- Fixed pole of a breaker's short-circuit magnet: attracts the armature, houses its return spring and lets its push pin through.
- 30,000 pieces a year.
- Datum: the inner face of the yoke's front leg, on the coil's axis. That leg is 1.2 mm thick, with a 4.6 mm hole.
- Armature: 5.7 mm in diameter, its face 7.7 mm behind the datum at rest. It needs 2.7 mm of travel and stops on this part.
- Spring: 2.7 mm outside diameter, 7.7 mm long at rest, between the armature and the datum plane.
- Push pin: 1.8 mm in diameter, running forward through the part. Its collar stands 6 mm in front of the datum at rest.
- A plastic tube is pressed on from behind; its bore narrows from 6.34 mm at the datum to 6.25 mm at a depth of 5 mm.
- Indoors; the armature strikes it at each short circuit.

The pole must be magnetically soft and also ductile enough to be riveted to the yoke. Low-carbon C10C is both. The stepped round shape is cold formed as a cup and pierced, without turning, and then nickel plated.

The body is 5 mm long, which leaves 7.7 - 5 = 2.7 mm for the armature. At 6.34 mm in diameter it grips the plastic tube, so armature and pole share one axis.

A 2.9 mm bore runs through the body and takes the 2.7 mm spring. The spring can thus sink into the pole as the armature closes, and doesn't hold the two faces apart. Round the bore an annulus of 19 mm² remains opposite the 5.7 mm armature to attract it. Ahead of the spring's seat the hole narrows to 2.1 mm, which clears the 1.8 mm pin.

A 4.55 mm spigot passes through the yoke and is staked over to a head 5.4 mm wide and 0.4 mm high. The head stays well clear of the pin's collar.

CAD program (OpenSCAD, mm):

```openscad
// Pole core. Its spigot is staked over the yoke, against a mandrel through the coil; then the tube is pressed on.
// Drawn as staked. Z points forward along the coil's axis; the datum, the inner face of the yoke's front leg, lies at Z = -5.2.

$fn = 96;

PLAY = 0.05;  // of the spigot in the yoke's hole, on the diameter
YOKE_T = 1.2;
YOKE_V = [-24, -4];
TUBE_BORE = 6.3;
POLE_L = 5;
POLE_SPIGOT = 4.6;
POLE_BORE = 2.1;
POLE_HEAD = [5.4, 0.4];  // diameter, thickness
STRIKER_TRAVEL = 2.7;
STRIKER_SPRING = [2.7, 0.22, 7.7, 11.6, 10];

POLE_FACE = YOKE_V[1] - YOKE_T - POLE_L;
STRIKER_FACE = POLE_FACE - STRIKER_TRAVEL;
head = POLE_HEAD;

r = TUBE_BORE / 2 + 0.02;
hole = STRIKER_SPRING[0] / 2 + 0.1;
spigot = (POLE_SPIGOT - PLAY) / 2;
bore = POLE_BORE / 2;
end = POLE_FACE + POLE_L;
seat = STRIKER_FACE + STRIKER_SPRING[2];
crest = YOKE_V[1] + head[1];
rounding = 0.2;

// Points of a quarter circle, counterclockwise from an angle.
function quarter(centre, radius, from, steps = 16) =
    [for (i = [0 : steps]) centre + radius * [cos(from + 90 * i / steps), sin(from + 90 * i / steps)]];

rotate_extrude()
    polygon(concat(
        [[hole, POLE_FACE]],
        quarter([r - rounding, POLE_FACE + rounding], rounding, -90),
        quarter([r - rounding, end - rounding], rounding, 0),
        [
            [spigot, end],
            [spigot, YOKE_V[1]],
            [head[0] / 2, YOKE_V[1]],
            [head[0] / 2, crest],
            [bore, crest],
            [bore, seat],
            [hole, seat]
        ]
    ));
```
